The centre frame of a six-armed cargo drone has two parallel decks, and this is the upper one. It lies on six arm sockets at bearings of 30, 90, 150, 210, 270 and 330°; each offers four M4 threads, 135 and 211 mm out along the arm's line and 39 mm to each side, and pushes up to 1.2 kN into the deck's plane. M3 clamp screws at the same distances, 25 mm to each side, are tightened with a 2.5 mm key after the deck is on. In the middle, a twelve-sided wall round 50 V electronics supports the deck on a rim between 103.9 and 106 mm from the centre; the bay needs access through a flush lid, 102.5 mm from centre to flats. The outer shell stands 227 mm out on each arm's line. Beside the arms at 90 and 270° it slants inward, from 42.6 mm off the line at 227 mm out to 76.3 mm off it at 175.5 mm out. Accessories need M3 fixing holes between the arms. Low price counts; 1,000 a year.

All the interfaces lie in one plane, so a flat sheet does the job. I rout it from 2 mm phenolic laminate, which is cheap, light and insulating beside 50 V leads, and needs no mould.

Four screws share a socket's 1.2 kN. Each bears with 300 / (4 × 2) = 38 MPa on its hole. The outline runs out in six lobes that end 219 mm from the centre and are 92 mm wide there. This leaves almost 6 mm of laminate beyond the outer holes and 8 mm of air to the shell at the lobes' ends. At the corners of the lobes at 90 and 270°, where the shell slants inward, the air is only 1.8 mm.

The middle opening is 103 mm from centre to flats. The deck thus covers the wall's rim and leaves the lid 0.5 mm all round. Holes of 4.5 mm over the clamp screws pass the key but not the screws' heads. Three 3.4 mm holes between each two arms take accessories.

The sheet is limp out of its plane; its stiffness in the frame must be tested.

CAD program (FreeCAD, mm):

```python
"""Top plate."""

import math
import FreeCAD as App
import Part
from FreeCAD import Vector

ARMS = (30, 90, 150, 210, 270, 330)     # bearing of each arm
CLEAR = {3: 3.4, 4: 4.5, 5: 5.5}
TOP_T = 2
LOBE_R, LOBE_HALF, PLATE_CORNER = 219, 46, 6
PLATE_NOTCH, PLATE_WAIST = (194, 39), (74, 169)
SADDLE_R = (135, 211)
POST_Y = 39
CLAMP_Y, KEY_HOLE = 25, 4.5             # the clamps' M3 screws, and the holes over them through which a key tightens them
SPARE_HOLES = [(122, 0), (165, -12), (165, 12)]  # fixing holes for accessories, between each two arms
BAY = [(105, 28), (77, 77), (28, 105)]
COVER_INSET = 2.5


def sin(angle):
    return math.sin(math.radians(angle))


def cos(angle):
    return math.cos(math.radians(angle))


def polar(bearing, r, across=0):
    """The plan point at r along a bearing and across it."""
    return r * cos(bearing) - across * sin(bearing), r * sin(bearing) + across * cos(bearing)


def fourfold(quarter):
    """The closed outline that has these corners in its first quarter."""
    half = [*quarter, *((-x, y) for x, y in reversed(quarter))]
    return [*half, *((-x, -y) for x, y in half)]


def inset(corners, by):
    """The corners of an anticlockwise outline with each side moved inward."""
    moved = []
    for before, here, after in zip(corners[-1:] + corners, corners, corners[1:] + corners[:1]):
        a = (Vector(*here) - Vector(*before)).normalize()
        b = (Vector(*after) - Vector(*here)).normalize()
        shift = Vector(-a.y - b.y, a.x + b.x, 0) * (by / (1 + a.dot(b)))
        moved.append((here[0] + shift.x, here[1] + shift.y))
    return moved


def rounded(corners, radius):
    """A polygon with round corners."""
    arcs = []
    for before, here, after in zip(corners[-1:] + corners, corners, corners[1:] + corners[:1]):
        corner = Vector(*here)
        a = (Vector(*before) - corner).normalize()
        b = (Vector(*after) - corner).normalize()
        half = a.getAngle(b) / 2
        setback = radius / math.tan(half)
        middle = (a + b).normalize() * (radius / math.sin(half) - radius)
        arcs.append((corner + a * setback, corner + middle, corner + b * setback))
    edges = []
    for previous, arc in zip(arcs[-1:] + arcs, arcs):
        edges.append(Part.LineSegment(previous[2], arc[0]).toShape())
        edges.append(Part.Arc(*arc).toShape())
    return Part.Face(Part.Wire(edges))


PLATE = fourfold([PLATE_NOTCH, polar(ARMS[0], LOBE_R, -LOBE_HALF), polar(ARMS[0], LOBE_R, LOBE_HALF), PLATE_WAIST, (LOBE_HALF, LOBE_R)])
POSTS = [(r, side * POST_Y) for r in SADDLE_R for side in (-1, 1)]
CLAMP_SCREWS = [(r, side * CLAMP_Y) for r in SADDLE_R for side in (-1, 1)]
PLATE_SCREWS = [polar(a, *post) for a in ARMS for post in POSTS]
KEY_HOLES = [polar(a, *screw) for a in ARMS for screw in CLAMP_SCREWS]
SPARES = [polar(a - ARMS[0], *hole) for a in ARMS for hole in SPARE_HOLES]

up = Vector(0, 0, TOP_T)
plate = rounded(PLATE, PLATE_CORNER).extrude(up)
plate = plate.cut(rounded(inset(fourfold(BAY), COVER_INSET - 0.5), PLATE_CORNER).extrude(up))

holes = []
for points, diameter in ((PLATE_SCREWS, CLEAR[4]), (KEY_HOLES, KEY_HOLE), (SPARES, CLEAR[3])):
    holes += [Part.makeCylinder(diameter / 2, TOP_T, Vector(x, y, 0)) for x, y in points]
plate = plate.cut(holes)

result = plate
Part.show(result)
```
